Technicians get into this laboratory vacuum pump from behind. The panel that closes the back must come off with hand tools and with no hose or wire attached to it.

Positions are (x, z) from the centre of the shell's opening, seen from the pump's front.

- Opening: 189.6 x 97.6 mm, corner radius 25.8 mm.
- Fixing points with captive M3 nuts, on parts bent and welded into the shell: (±60, -41.8), (60, 41.8), (-59, 32.6) and (-21, 32.6). Their faces lie 1.2 mm inside the shell's edge.
- The hose inlet, on its own bracket, passes through at (-40, 32.6). Its hexagon is 12 mm across flats.
- The power socket, also on a bracket, passes through at (84.3, 5.5). Its head is 10 mm across.
- Hoses are pushed on with up to 100 N, and the panel should help the inlet's bracket to resist.
- The motor takes 20 W for up to four hours at 40 °C, so warm air must get out.
- Weight: 180 g at most.
- Volume: 3,000 a year. Press tools are limited to parts 100 mm across.

Nothing is mounted on this panel, so five screws free it. The inlet's hexagon measures 13.9 mm over its corners and passes a 16 mm hole. The socket's 10 mm head passes a 12 mm hole. Both have about 1 mm all round.

The screw holes are 4 mm for M3. That gives about 0.4 mm of play each way after coating, which takes up scatter from the bends and welds between the nuts. Two of the screws sit 19 mm either side of the inlet and tie the panel to its bracket, so it shares the push of a hose.

Six upright slots, 44 x 2.5 mm, give about 650 mm² for warm air. At 2.5 mm wide they keep fingers out.

At 188.4 x 96.4 mm the panel is too big for the press tools, so it is laser-cut from DC01 steel and powder-coated. In 1.2 mm sheet it weighs 16,590 mm² x 1.2 mm x 7.85 g/cm³ = 156 g. In 2 mm it would be 260 g.

The model, in CadQuery:

```python
"""Rear panel. Inlet barb and socket only pass through, so it comes off with nothing attached."""

import cadquery as cq

LOOSE_M3 = 4  # where bends or welds lie between screw and hole
LENGTH, HEIGHT, CORNER, SHEET = 192, 100, 27, 1.2
PANEL_GAP = 0.6
FOOT_H = 12.5
MID_Z, TOP_Z, FLOOR_Z = FOOT_H + HEIGHT / 2, FOOT_H + HEIGHT, FOOT_H + SHEET
VENT_L = 44
VENT_W = 2.5
VENT_PITCH = 6
VENTS = 3
CLEAT_HOLE = 7
REAR_CLEAT_X = 60
JACK_IN = 10.5
JACK_Z = 68
REAR_INLET_HOLE = 16
REAR_JACK_HOLE = 12
ROD_L = 25
SHIM = 0.5  # picked from 0.1 to 1 to leave 0.25 over the diaphragm's hub at the top of its stroke
INSERT_T = 2
INSERT_NECK = 5
MEMBRANE = 1.5
SQUEEZE = 0.3
ROD_REACH = ROD_L + SHIM + INSERT_NECK + INSERT_T + MEMBRANE / 2  # from the eye to the middle of the rubber
DECK_Z = ROD_REACH + MEMBRANE / 2 - SQUEEZE
BASE_Z = -24
PLATE_T = 6.5
COVER_T = 6
BRACKET_T = 2
ISOLATOR_LOW = 8
BRACKET_Z = FLOOR_Z + SHEET + ISOLATOR_LOW
PUMP_Z = BRACKET_Z + BRACKET_T - BASE_Z
VALVE_Z = PUMP_Z + DECK_Z + PLATE_T
INLET_X, INLET_Z = -40, VALVE_Z + COVER_T
INLET_SCREWS = [-19, 19]  # through them the rear panel shares the push on the barb
JACK_X = LENGTH / 2 - SHEET - JACK_IN
HIGH_Z = TOP_Z - SHEET - CLEAT_HOLE
LOW_Z = FLOOR_Z + CLEAT_HOLE
REAR_CLEATS = [(-REAR_CLEAT_X, LOW_Z, 0), (REAR_CLEAT_X, LOW_Z, 0), (REAR_CLEAT_X, HIGH_Z, 180)]
REAR_SCREWS = [(x, z) for x, z, _ in REAR_CLEATS] + [(INLET_X + x, INLET_Z) for x in INLET_SCREWS]


def panel_outline():
    inset = SHEET + PANEL_GAP
    return (
        cq.Sketch()
        .rect(LENGTH - 2 * inset, HEIGHT - 2 * inset)
        .vertices()
        .fillet(CORNER - inset)
        .reset()
    )


panel = (
    cq.Workplane("XY")
    .placeSketch(panel_outline())
    .extrude(SHEET)
    .faces(">Z")
    .workplane(origin=(0, 0, 0))
    .pushPoints([(x, z - MID_Z) for x, z in REAR_SCREWS])
    .hole(LOOSE_M3)
    .pushPoints([(INLET_X, INLET_Z - MID_Z)])
    .hole(REAR_INLET_HOLE)
    .pushPoints([(JACK_X, JACK_Z - MID_Z)])
    .hole(REAR_JACK_HOLE)
    .rarray(VENT_PITCH, VENT_PITCH, 2 * VENTS, 1)
    .slot2D(VENT_L, VENT_W, 90)
    .cutThruAll()
)

result = panel
```
